Four equal ribs tie the two side plates of a robot's pelvis together, around the hip drives. Design one that fits all four places.

Datum: the hip axis is x, and the rib lies at a radius r from it.

- Side plates: inner faces at x = ±58, each with two M4 clearance holes at r = 77 and 88, in line with the axis.
- Hip drives inside: they reach r = 63.
- Pelvis cover outside: its inner face is at r = 95. On two of the ribs its bosses bear at r = 94, x = ±35, with M3 clearance holes.
- One rib also carries a small motion sensor on its flat side, with two M3 clearance holes at r = 82, x = ±16.

The leg's sideways torque of 200 N m acts over 150 mm between deck and lower ribs. Shared by two ribs, that is about 0.7 kN along each. Quantity: 200 a year.

A plain bar does this job: 116 mm long, 23 deep and 10 thick, milled from 7075-T6. The load is small, 350 N for each end screw, so the screws and the space set the size.

The depth runs from r = 71 to 94. That clears the drives by 8 mm, meets the cover's bosses, and leaves 6 mm from each M4 centre to the edge. The 10 mm thickness leaves 3 mm of metal on either side of an M4 thread. Those threads are 8 mm deep, two diameters.

All ribs get the two M3 threads for the cover, 7 mm deep in the outer edge, and the two through the flat for the sensor. Some stay empty, but the shop then makes and stocks one part instead of three.

CAD program (CadQuery, mm):

```python
"""Pelvis rib."""

import cadquery as cq

WALL = 2.5
DRUM_D = 195


def grid(us, vs):
    return [(u, v) for u in us for v in vs]


PELVIS_HALF = 58
PELVIS_PCDS = (176, 154)


def bore(d, points, plane, origin, depth):
    """Plain holes; one at a thread's major diameter is tapped."""
    return cq.Workplane(plane, origin=origin).pushPoints(points).circle(d / 2).extrude(depth)


RIB_OUT, RIB_COVER_X, IMU_BOLTS = DRUM_D / 2 - WALL - 1, (-35, 35), grid((-16, 16), (-82,))

rib = cq.Workplane("XY", origin=(0, 71, 0)).box(2 * PELVIS_HALF, RIB_OUT - 71, 10, centered=(True, False, True))
for s in (1, -1):
    rib = rib.cut(bore(4, [(pcd / 2, 0) for pcd in PELVIS_PCDS], "YZ", (s * PELVIS_HALF, 0, 0), -s * 8))
rib = rib.cut(bore(3, grid(RIB_COVER_X, (0,)), "XZ", (0, RIB_OUT, 0), 7))
rib = rib.cut(bore(3, [(x, -y) for x, y in IMU_BOLTS], "XY", (0, 0, -5), 10))

result = rib
```
